- What it is: the upper part of a toy figure's hair, seen below and around a hat.
- Datum: the hairline, a plane that slopes 10° down toward the back of the head.
- Scalp above that plane: a smooth dome of soft vinyl, about 57 mm wide and 65 long at the hairline and 25 high.
- A separate piece of hair carries on below the plane at the back, and sideburns meet it at the sides. The joints should not show.
- A stiff hat rests on this piece. Its crown is open below, about 55 by 61 mm, and its base sits some 19 mm above the hairline.
- Load: the hat, and a child's fingers.
- 50,000 a year.

Hair that is handled and also carries a hat should be soft, yet keep its shape. Felt does both: it can be blocked over a form of the scalp, as a hat is, and then trimmed.

The cap is 5 mm thick all over. That brings it to about 67 by 75 mm at the hairline, so it stands out below the hat's crown and shows as hair. Higher up it narrows with the dome, and the hat settles on a soft bed instead of bare vinyl. The inside follows the scalp to within about 0.8 mm, which the glue fills.

The surface isn't smooth: shallow tufts rise up to about 0.6 mm and break up the light. The lower edge is trimmed in one flat plane, the hairline itself, so the pieces at back and sides can butt against it.

The part in CadQuery (millimetres):

```python
"""Hair top."""

import math
import cadquery as cq

EAR_Y = -1
SKULL = [(161.5, 21, -30, 19, 1.65), (163, 21.5, -34, 19.3, 1.7), (167, 22.2, -36, 19.5, 1.85), (174, 24, -36, 20.5, 2.15), (182, 28, -35.3, 23, 2.4),
         (190, 30, -34.5, 27, 2.6), (198, 29.5, -33.5, 30.5, 2.7), (206, 29.2, -33.5, 32, 2.75), (215, 29, -33.5, 32.5, 2.75), (224, 28, -31.5, 31, 2.6),
         (232, 25.5, -27.5, 28, 2.35), (238, 19.5, -21.5, 22.5, 2.15), (242, 8, -9.5, 9.5, 2)]
HAIR, HAIR_TUFT = 5, 0.45
HAIR_FRAME = cq.Plane(cq.Location((0, 0, 218.5), (-10, 0, 0)))  # the hairline's plane


def polar(r, degrees):
    return cq.Vector(r * math.cos(math.radians(degrees)), r * math.sin(math.radians(degrees)))


def between(rows, at):
    """The row at a place between the given ones, on curves that never overshoot them."""
    keys = [row[0] for row in rows]
    k = min(max(sum(key <= at for key in keys) - 1, 0), len(rows) - 2)
    step = keys[k + 1] - keys[k]
    t = (at - keys[k]) / step

    def slope(j, column):
        rates = [(rows[i + 1][column] - rows[i][column]) / (keys[i + 1] - keys[i]) for i in (max(j - 1, 0), min(j, len(rows) - 2))]
        return 2 * rates[0] * rates[1] / sum(rates) if rates[0] * rates[1] > 0 else 0

    return [(1 + 2 * t) * (1 - t) ** 2 * rows[k][c] + t * (1 - t) ** 2 * step * slope(k, c) + t * t * (3 - 2 * t) * rows[k + 1][c] + t * t * (t - 1) * step * slope(k + 1, c)
            for c in range(len(rows[0]))]


def evenly(rows, count):
    """So many rows, at even steps along the surface."""
    run = [0]
    for a, b in zip(rows, rows[1:]):
        run.append(run[-1] + math.hypot(b[0] - a[0], max(abs(v - u) for u, v in zip(a[1:4], b[1:4]))))
    table = [(s, *row) for s, row in zip(run, rows)]
    return [between(table, run[-1] * k / (count - 1))[1:] for k in range(count)]


def round_about(count):
    return [47 + 360 * k / count for k in range(count)]


def oval(half_w, half_d, degrees, fullness=2):
    way = polar(1, degrees)
    unit = way * (1 / (abs(way.x) ** fullness + abs(way.y) ** fullness) ** (1 / fullness))
    return cq.Vector(half_w * unit.x, half_d * unit.y)


def inset(rings, wall, ends=(-0.5, 0.5)):
    """The rings moved inward by a wall. They run anticlockwise and rise along z; the first and last stay flat and move along z by ends."""
    moved = []
    for k, ring in enumerate(rings):
        below, above = rings[max(k - 1, 0)], rings[min(k + 1, len(rings) - 1)]
        normals = [(ring[(i + 1) % len(ring)] - ring[i - 1]).cross(above[i] - below[i]).normalized() for i in range(len(ring))]
        if k in (0, len(rings) - 1):
            moved.append([p - cq.Vector(n.x, n.y) * wall + cq.Vector(0, 0, ends[k > 0]) for p, n in zip(ring, normals)])
        else:
            moved.append([p - n * wall for p, n in zip(ring, normals)])
    return moved


def lofted(rings, plane):
    """A smooth solid through rings of points, in the coordinates of plane."""
    wires = [
        cq.Wire.assembleEdges([
            cq.Edge.makeSpline([plane.toLocalCoords(p) for p in ring], periodic=True, parameters=list(range(len(ring) + 1)))
        ])
        for ring in rings
    ]
    return cq.Workplane(obj=cq.Solid.makeLoft(wires))


def cloth_panel(outer, pad, trim):
    """Felt blocked over a form and trimmed."""
    return outer.intersect(trim).cut(pad)


def skull_rings(rows, count, points):
    rings = []
    for z, half_w, front, back, fullness in evenly(rows, count):
        ring = []
        for degrees in round_about(points):
            facing = polar(1, degrees).y
            p = oval(half_w, back - EAR_Y, degrees, 2.15) if facing > 0 else oval(half_w, EAR_Y - front, degrees, fullness)
            ring.append(cq.Vector(p.x, EAR_Y + p.y, z))
        rings.append(ring)
    return rings


def hair_bodies():
    """The felt's outside and the form under it, as solids; z = 0 is the hairline's plane, and y runs toward the back."""
    scalp = inset(skull_rings([row for row in SKULL if row[0] > 170], 24, 52), -0.15, (0, 0.15))
    plush = inset(scalp, -HAIR, (0.5, HAIR))
    for k in range(1, len(scalp) - 5):
        for i, (inner, outer) in enumerate(zip(scalp[k], plush[k])):
            tuft = (outer - inner).normalized() * (HAIR_TUFT * (math.sin(1.9 * i + 2.1 * k * k) + 0.4))
            scalp[k][i], plush[k][i] = inner + tuft, outer + tuft
    return lofted(plush, HAIR_FRAME), lofted(scalp, HAIR_FRAME)


result = cloth_panel(*hair_bodies(), cq.Workplane("XY").box(600, 600, 60, centered=(True, True, False)))
```
